Four of these per aircraft, 4,000 a year, are the feet and bumpers of a 311 g quadcopter that lands on grass and concrete and flies into things; one may have to take the whole weight, 3.1 N, and sharp knocks on its outer end. Each sits on the end of an arm 3.5 mm thick: measured from the motor's axis, a pad about 16.5 mm wide reaches from 9.5 mm inward to 10.6 mm outward, with its middle ending at 7.6 mm, and the arm behind is 6.8 mm wide. Four motor screws on a 9 mm circle, at 45° to the arm, come from below through steel sleeves of 3.2 mm diameter that stand on the arm's underside, with 4.6 mm flanges from 1.3 to 1.7 mm below it and screw heads down to 3 mm. The screw heads under the aircraft's body reach 3.3 mm below the same level.

It must give, spring back and resist scraping, so it is TPU, moulded because 4,000 a year have to fit alike.

The sole is 3.5 mm thick, which puts the ground 0.5 mm below the motor screws' heads, but only 0.2 mm below those under the body, which touch first as the sole wears. Its lower edge has a 1.2 mm chamfer, where the mould parts. A rim 2.75 mm high wraps the pad with about 0.25 mm of room at the sides. Ahead of the pad's middle the pocket runs on for 9 mm to the outer wall, and that empty space lets the nose fold before the arm is hit. There is also a window through the sole there. Behind the pad the rim stops, and a tongue of the sole runs on under the arm.

Each screw seat is 2 mm deep and leaves 1.5 mm of TPU under the arm. The sleeves' flanges press that to 1.3 mm, so the guard is held while the screws bear on steel. Upright walls have 0.5° of draft, except in the screw holes and their seats, which are straight: they are at most 2 mm deep, and soft TPU slips off such short pins.

The part in CadQuery (millimetres):

```python
"""Arm guard. The origin is on the motor's axis at ground level, with x outward along the arm; the arm's underside is at Z_DECK."""

import math
import cadquery as cq

PLATE = 2
Z_BOTTOM = 1.5
Z_DECK = Z_BOTTOM + PLATE
MOTOR_CIRCLE = 9  # the standard face of a 1404 motor: 4 x M2 on a 9 mm circle
MOTOR_HOLES = [(MOTOR_CIRCLE / 2 * math.cos(math.radians(angle)), MOTOR_CIRCLE / 2 * math.sin(math.radians(angle))) for angle in range(45, 360, 90)]
DRAFT = 0.5
GUARD_TOP, GUARD_CHAMFER, GUARD_SEAT = 6.25, 1.2, 2
LIMITER_D = 3.2
LIMITER_FLANGE_D = 4.6
GUARD_OUTLINE = [(19, 1.8, 3), (13, 7, 8), (6, 10.3, 4), (0, 8.4, 8), (-7, 10, 2.5), (-10.2, 5.9, 3), (-19, 3.8, 2)]
GUARD_POCKET = [(16.6, 1, 1), (11.3, 6, 1), (5.8, 8.65, 2), (0, 6.75, 8), (-6.6, 8.25, 2), (-8.9, 5.8, 0), (-10.5, 11, 0), (-21, 11, 0)]
GUARD_WINDOW = [(16, 0.7, 0.5), (11.7, 4.2, 0.6)]


def rounded(corners, z, grow):
    """A flat outline at height z through anticlockwise corners (x, y, radius), grown outward by grow."""
    bends = []
    for a, b, c in zip(corners[-1:] + corners[:-1], corners, corners[1:] + corners[:1]):
        corner = cq.Vector(b[0], b[1])
        u = (corner - cq.Vector(a[0], a[1])).normalized()
        v = (cq.Vector(c[0], c[1]) - corner).normalized()
        turn = math.atan2(u.cross(v).z, u.dot(v))
        corner = corner + (u - v) * (grow / math.sin(turn))
        if b[2]:
            radius = b[2] + math.copysign(1, turn) * grow
            setback = radius * math.tan(abs(turn) / 2)
            middle = corner + (v - u).normalized() * (radius / math.cos(turn / 2) - radius)
            bends.append([corner - u * setback, middle, corner + v * setback])
        else:
            bends.append([corner])

    start = bends[-1][-1]
    outline = cq.Workplane("XY", origin=(0, 0, z)).moveTo(start.x, start.y)
    for bend in bends:
        outline = outline.lineTo(bend[0].x, bend[0].y)
        if len(bend) == 3:
            outline = outline.threePointArc(bend[1], bend[2])
    return outline.wire().val()


def both_edges(half):
    return half + [(x, -y, r) for x, y, r in half[::-1]]


def draft(z):
    """How far a drafted wall has moved at height z; the walls keep their size at the top of the chamfer."""
    return (z - GUARD_CHAMFER) * math.tan(math.radians(DRAFT))


def opening(half, bottom, top):
    """A cutter that widens upward by the draft."""
    corners = both_edges(half)
    return cq.Workplane(obj=cq.Solid.makeLoft([rounded(corners, z, draft(z)) for z in (bottom, top)], True))


outline = both_edges(GUARD_OUTLINE)
body = cq.Solid.makeLoft(
    [
        rounded(outline, 0, -GUARD_CHAMFER),
        rounded(outline, GUARD_CHAMFER, 0),
        rounded(outline, GUARD_TOP, -draft(GUARD_TOP)),
    ],
    True,
)

underside = cq.Workplane(cq.Plane(origin=(0, 0, 0), xDir=(1, 0, 0), normal=(0, 0, -1)))

guard = (
    cq.Workplane(obj=body)
    .cut(opening(GUARD_POCKET, Z_DECK, Z_DECK + GUARD_TOP))
    .cut(opening(GUARD_WINDOW, 0, Z_DECK))
    .copyWorkplane(underside)
    .pushPoints(MOTOR_HOLES)
    .cboreHole(LIMITER_D, LIMITER_FLANGE_D + 0.4, GUARD_SEAT)
)

result = guard
```
